The upright walls of a satellite's square core meet here. Each wall is 340 mm wide, 703 mm high and 12 mm thick, its inner face 170 mm from the axis, so an open 12 mm square remains at each corner; this part ties two neighbours together from outside. M4 threads wait in both walls 13 mm from the edge, at mid-height and 280 mm above and below, and electronics boxes begin 39 mm from the edge. At 200 rpm the two boxes on a wall pull it outward with 100 N each, so each edge takes about 100 N. Some corners are also bonded, others must come apart again. Eight a year.

A length of extruded angle fits the job as it comes: 40 × 40 × 2 mm in 6061-T6, sawn to 701 mm and drilled. That is 2 mm shorter than the walls, so it never holds the floor or deck off them.

Of each 40 mm leg, 2 mm is the other leg's thickness and 12 mm spans the open corner. The remaining 26 mm lies on the wall, and its edge stops 13 mm short of the boxes. The screws sit in the middle of that strip, 27 mm from the angle's outer corner.

Three 4.5 mm holes in each leg share the 100 N, about 33 N a screw, so the joint holds without glue where it has to open. Where it is bonded, each leg offers 26 × 701 = 18,000 mm², and 2 mm of metal is ample.

CAD program (build123d, mm):

```python
"""Corner angle. The origin is its outer corner at mid-height, 184 mm from the satellite's axis in x and in y; the legs run along +x and +y."""

from build123d import *

CLEAR = {2: 2.4, 2.5: 2.9, 3: 3.4, 4: 4.5, 5: 5.5, 6: 6.6, 8: 9, 10: 11, 12: 13.5}
BELT_H = 300
RISE = 191.5
END_Z = BELT_H / 2 + RISE
RAIL = (288, 22, 10)
FACING_T = 0.5
CORE_T = 11
SANDWICH_T = CORE_T + 2 * FACING_T
DECK_Z = END_Z + RAIL[2]
CORE_HALF, CORNER_ANGLE, ANGLE_SCREW_X, ANGLE_SCREWS_Y = 170, (40, 2), 157, (-280, 0, 280)
ANGLE_CORNER = CORE_HALF + SANDWICH_T + CORNER_ANGLE[1]
UNDER = (Align.CENTER, Align.CENTER, Align.MAX)


def facing(point, normal):
    """A place on a face that looks along normal."""
    return Plane(origin=point, z_dir=normal).location


def outline(points, plane=Plane.XY):
    """A sketch through (x, y) or (x, y, corner radius)."""
    with BuildSketch(plane) as sketch:
        Polygon(*[p[:2] for p in points], align=None)
        for x, y, *radius in points:
            if radius:
                fillet(sketch.vertices().sort_by_distance((x, y, 0))[0], radius[0])
    return sketch.sketch


def holes(places, d, depth, mode=Mode.SUBTRACT):
    """Round holes that go into the face at each place."""
    with Locations(*places):
        Cylinder(d / 2, depth, align=UNDER, mode=mode)


def angle_section(foot, height, wall, plane=Plane.XY):
    return outline([(0, 0), (foot, 0), (foot, wall), (wall, wall), (wall, height), (0, height)], plane)


with BuildPart() as angle:
    extrude(angle_section(CORNER_ANGLE[0], *CORNER_ANGLE), amount=DECK_Z - 1, both=True)
    out = ANGLE_CORNER - ANGLE_SCREW_X
    holes([place for z in ANGLE_SCREWS_Y for place in (facing((out, 0, z), (0, -1, 0)), facing((0, out, z), (-1, 0, 0)))], CLEAR[4], CORNER_ANGLE[1])

result = angle.part
```
